Design the fixed axle for a lift-chain sheave, 200 a year. Distances are from the inner face of the support plate.
- The plate is 20 mm structural steel with a reamed 25 mm hole, and may be welded.
- The sheave turns on a sealed ball bearing, 35 × 72 × 17, whose inner ring stands still.
- The chain's centre runs at 16.5 mm and pulls across the axle with 16 kN.
- The sheave begins at 3 mm. A circlip in its bore leaves 65 mm free; beyond the bearing the bore is 64 mm.
- The sheave must come off for a bearing change without cutting anything.

The bearing should sit exactly under the chain, or the pull would tilt it. With the chain at 16.5 and a 17 mm ring, the shoulder must be at 8 mm and the ring ends at 25. A groove there takes a standard 35 × 1.5 circlip, so the sheave pulls off once that is out. A 2.4 mm lip backs the groove.

The shoulder is the end of a 44 mm collar, which also gives the weld its length. Inside the sheave's circlip 10.5 mm remains all round it for the seam. An 11 mm spigot, 0.06 under the hole, centres the stub while it is welded.

Bending at the shoulder is 16,000 × 8.5 / 4,209 mm³ = 32 MPa, so the bearing's bore sets the diameter, not strength. S355 welds readily to the plate. The stub is turned from bar in two set-ups, with 0.8 mm lead-ins at both ends.

CAD program (OpenSCAD, mm):

```openscad
// Sheave stub.

$fn = 96;

LEAD_IN = 0.8;
STUB_HOLE = 25;
STUB_D = 35;
STUB_SPIGOT = 11;
STUB_COLLAR = 8;
STUB_GROOVE = 33;
STUB_LIP = 4;
SHEAVE_SEAT = 25;

module groove(d, zs, outside = 200) {
    rotate_extrude()
        translate([d / 2, zs[0]])
            square([(outside - d) / 2, zs[1] - zs[0]]);
}

CLIP_GROOVE_W = 1.6;

// Corners (radius, z).
function stub_profile(seat_end) =
    let (end = seat_end + STUB_LIP)
    [
        [0, -STUB_SPIGOT],
        [STUB_HOLE / 2 - LEAD_IN, -STUB_SPIGOT],
        [STUB_HOLE / 2 - 0.03, LEAD_IN - STUB_SPIGOT],
        [STUB_HOLE / 2 - 0.03, 0],
        [22, 0],
        [22, STUB_COLLAR],
        [STUB_D / 2, STUB_COLLAR],
        [STUB_D / 2, end - LEAD_IN],
        [STUB_D / 2 - LEAD_IN, end],
        [0, end]
    ];

module stub_body(seat_end) {
    difference() {
        rotate_extrude()
            polygon(stub_profile(seat_end));
        groove(STUB_GROOVE, [seat_end, seat_end + CLIP_GROOVE_W]);  // DIN 471, 35 x 1.5
    }
}

stub_body(SHEAVE_SEAT);
```
